Two gear wheels run side by side in a shallow room on the flank of a robot's wrist. This part shuts the room.

- The room's rim is an oval: two half circles of radius 198, 344 mm between their centres. The rim is 19 mm wide and carries a soft seal.
- The wheels are ⌀352, centred on the half circles, and end 15 mm below the rim.
- The rim takes M6 threads.
- The room must be filled with grease and drained without taking this part off; the plugs reach 12 mm in.
- The wrist swings past fixtures, so the outside should be nearly smooth.
- Splashes and dust outside, grease inside, no real pressure.
- One per robot, 40 robots a year.

With 15 mm of space above the wheels, a flat plate is enough. I cut it by laser from 10 mm mild steel, to the rim's own outline of 740 × 396 mm.

A soft seal needs even pressure, so 28 M6 screws follow the rim at 66 to 69 mm spacing, 10 mm in from the edge. Their heads are sunk 5 mm: half the plate stays beneath them, and only about 1 mm of each head stands proud.

Two M12 threads for grease plugs lie on the centre line between the wheels, 140 mm above and below the middle. There they are 222 mm from each wheel's centre, and the wheels' radius is 176, so the plugs can't touch the teeth. One fills the room, the other drains it.

The model, in CadQuery:

```python
"""Oval cover."""

import math

import cadquery as cq


def polar(radius, angle):
    return radius * math.cos(math.radians(angle)), radius * math.sin(math.radians(angle))


def grid(xs, ys):
    return [(x, y) for x in xs for y in ys]


MODULE = 4
CROSS_TEETH = 86
CROSS_SPAN = MODULE * CROSS_TEETH
OVAL_RADIUS = 198
OVAL_COVER_T = 10
OVAL_PORTS = [(0, y) for y in (-140, 140)]  # fill and drain the wheels' room
OVAL_BOLTS = ([(x + CROSS_SPAN / 2, y) for x, y in (polar(188, a) for a in range(-90, 91, 20))]
              + [(x - CROSS_SPAN / 2, y) for x, y in (polar(188, a) for a in range(90, 271, 20))]
              + grid([CROSS_SPAN / 2 - CROSS_SPAN * k / 5 for k in range(1, 5)], [-188, 188]))

result = (
    cq.Workplane("XY")
    .slot2D(CROSS_SPAN + 2 * OVAL_RADIUS, 2 * OVAL_RADIUS)
    .extrude(OVAL_COVER_T)
    .faces(">Z").workplane(origin=(0, 0, OVAL_COVER_T))
    .pushPoints(OVAL_BOLTS)
    .cboreHole(6.6, 11, 5)
    .faces(">Z").workplane(origin=(0, 0, OVAL_COVER_T))
    .pushPoints(OVAL_PORTS)
    .hole(12)
)
```
